Two straps, driven by a motor's eccentric, push the pawls that charge a breaker's closing spring. A shoulder screw, 8 × 30 with an M6 thread 11 mm long, runs in a slot in each strap and keeps them upright. Design the post that carries this screw.

Distances are from the inner face of the 10 mm steel plate on which the post stands:
- The straps lie at 47 to 54 mm and at 63 to 70 mm.
- They press sideways on the screw with about 150 N, in turn, at 75 strokes a minute each.
- From 43 mm outward, a pawl's fork comes down to 9.5 mm above the post's axis.
- From 20 to 36 mm, the fixed guide of the closing button comes down to 8 mm above the post's axis.
- On the plate's outer side a lock slides past at 4.2 mm, so nothing may stand out there.
- The screw is taken out when the motor is changed. The post must stay tight.

Greasy indoor surroundings. 400 a year.

Turned from Ø14 bright bar in C45 and zinc plated, the post brings the screw's seat to 46 mm from the plate, 1 mm short of the first strap. Only the screw's own shoulder then stands free. An 8 mm pin all the way from the plate would bend (14/8)⁴, or about nine times, as much over that length.

Ø14 is also at the limit of the room: the button's guide lies 1 mm above it, and the pawl's fork passes 2.5 mm above it.

The foot is threaded M10 and 10 mm long, as long as the plate is thick, so it ends flush and the lock slides past freely. The shoulder behind it seats on the plate.

The outer end is tapped M6, 13 mm deep, for the screw's 11 mm of thread. Two flats, 12 mm across, take a spanner, which holds the post while the screw is loosened.

CAD program (OpenSCAD, mm):

```openscad
// Strap post. Carries the straps' shoulder screw close to them

$fn = 96;

flats_l = 12;
plate_t = 10;
strap_post_d = 14;
strap_post_l = 46;
strap_post_flats = [12, 14];  // across flats, z
strap_post_thread = 13;
PITCH = [[3, 0.5], [4, 0.7], [5, 0.8], [6, 1], [8, 1.25], [10, 1.5], [12, 1.75], [16, 2]];
eps = 0.01;


// Blind thread, down from the origin; the core hole runs three pitches further.
module tapped(d, depth) {
    pitch = lookup(d, PITCH);
    translate([0, 0, -depth])
        cylinder(d = d, h = depth + eps);
    translate([0, 0, -depth - 3 * pitch])
        cylinder(d = d - pitch, h = depth + 3 * pitch + eps);
}

// The corners of a threaded end that points down, from its shoulder over the relief to its chamfered tip.
function stud(d, shoulder, tip) =
    let (pitch = lookup(d, PITCH), r = d / 2, root = r - 0.75 * pitch)
    [
        [root, shoulder],
        [root, shoulder - 2 * pitch],
        [r, shoulder - 2 * pitch],
        [r, tip + 0.75 * pitch],
        [root, tip]
    ];

module spanner_flats(across_flats, z) {
    for (side = [-1, 1])
        translate([-across_flats, side * across_flats - across_flats / 2, z])
            cube([2 * across_flats, across_flats, flats_l]);
}


difference() {
    rotate_extrude()
        polygon(concat(
            [[0, strap_post_l], [strap_post_d / 2, strap_post_l], [strap_post_d / 2, 0]],
            stud(10, 0, -plate_t),
            [[0, -plate_t]]
        ));
    spanner_flats(strap_post_flats[0], strap_post_flats[1]);
    translate([0, 0, strap_post_l])
        tapped(6, strap_post_thread);
}
```
